At each wheel of a 20 t rail cart, a box beam steps up over the wheel, and this piece closes the step and backs the bearing mounts; 400 are needed a year. From the axle's centre, the beam's two 25 mm webs end 156 mm above it and 156 mm toward the cart's middle, with a 58 mm corner radius; they stand 80 to 105 mm each side of the wheel's middle, and run outward to the frame's end, 578 mm from the axle. Four mounting pads with packers, each 45 mm wide and centred 90 mm from the wheel's middle, press on faces 136 mm above and beside the axle, from 145 mm on the far side to 75 mm on the corner's side; they bring 77 kN upward and 13 kN along the track, while a wheel 390 mm across and 100 mm wide turns between them, and nothing may hang lower than 150 mm under the axle.

The two faces are square to each other and must carry load round the corner, so I bend one S235 plate instead of welding two at the most loaded place. Between the pads' face at 136 mm and the webs at 156 there is room for 20 mm. The inside radius is 40 mm, twice the thickness. It starts 96 mm from the axle, so the pads, which end at 75, lie on flat plate. The webs are welded round the outside of this bend, and a plate that is only bent cold isn't fit for that: its outer skin stretches by 20 / 100 = 20%, and can turn brittle beside a weld. At this radius EN 1993-1-8 allows such welds only up to 12 mm thick, and the plate has 20, so I have each one normalised after the bend and before any welding: half an hour at about 900 °C, then cooling in still air. With that the standard allows the welds at this thickness. The heat leaves scale, which is blasted off before welding, and can move the legs, so they are checked for square after it and trued if need be.

The wheel is taller than the upper face, so it needs a slot. I make it 116 mm wide, 8 mm clear on each side, and carry it 175 mm past the axle; the wheel reaches 140 mm there. Through the upright leg the slot runs out at the bottom and leaves a fork. At 250 mm overall width, each prong is 67 mm wide, against a 45 mm pad and straight in line with a web, so the wheel load passes through in compression. The slot is cut in the flat, before the bend.

The part in CadQuery (millimetres):

```python
"""Seat plate. About the wheel's centre, +x toward the middle of the cart; the wheel runs in its fork."""

import cadquery as cq

DECK_L = 4000
DECK_LIP = 10  # the deck stands proud of end plates and skirts
WHEELBASE = 2800
AXLE_Y = WHEELBASE / 2
EDGE_BREAK = 0.3  # on the cut edges of plates and castings that a hand meets, before welding and paint; small plates are tumbled
END_T = 12
END_Y = DECK_L / 2 - DECK_LIP - END_T  # inner face
SOLE_W = 250
WHEEL_SLOT, WHEEL_SLOT_R, WHEEL_ROOM = 116, 15, 210
SEAT_FACE = 110
SEAT_EAR = 145
GROOVE_DEPTH = 8
PAD_HEIGHT = 28
PACKER_T = 4  # chosen from 0 to 8, to fill the gap between the jigged pad and the welded frame
SHIM_T = 2  # chosen from 0 to 4, to square and level the axles
PAD_FACE = SEAT_FACE - GROOVE_DEPTH + SHIM_T
PLATE_FACE = PAD_FACE + PAD_HEIGHT + PACKER_T
SEAT_PLATE_T, SEAT_PLATE_R, SEAT_SLOT_END = 20, 40, 175  # bent cold, then normalised before any welding
PLATE_BACK = PLATE_FACE + SEAT_PLATE_T

tip = AXLE_Y - END_Y
bend = PLATE_FACE - SEAT_PLATE_R  # centre of the bend, in x and z

slot = (
    cq.Workplane("XY")
    .box(2 * SEAT_SLOT_END, WHEEL_SLOT, 2 * WHEEL_ROOM)
    .edges("|Z")
    .fillet(WHEEL_SLOT_R)
)
plate = (
    cq.Workplane("XZ")
    .moveTo(tip, PLATE_FACE)
    .lineTo(bend, PLATE_FACE)
    .tangentArcPoint((PLATE_FACE, bend), relative=False)
    .lineTo(PLATE_FACE, -SEAT_EAR)
    .lineTo(PLATE_BACK, -SEAT_EAR)
    .lineTo(PLATE_BACK, bend)
    .tangentArcPoint((bend, PLATE_BACK), relative=False)
    .lineTo(tip, PLATE_BACK)
    .close()
    .extrude(SOLE_W / 2, both=True)
    .cut(slot)
)

ends = plate.edges("|Y and (<X or <Z)")
result = (
    plate.edges("not |Y")
    .filter(lambda e: e.Length() > SEAT_PLATE_T + 1)
    .add(ends)
    .chamfer(EDGE_BREAK)
)
```
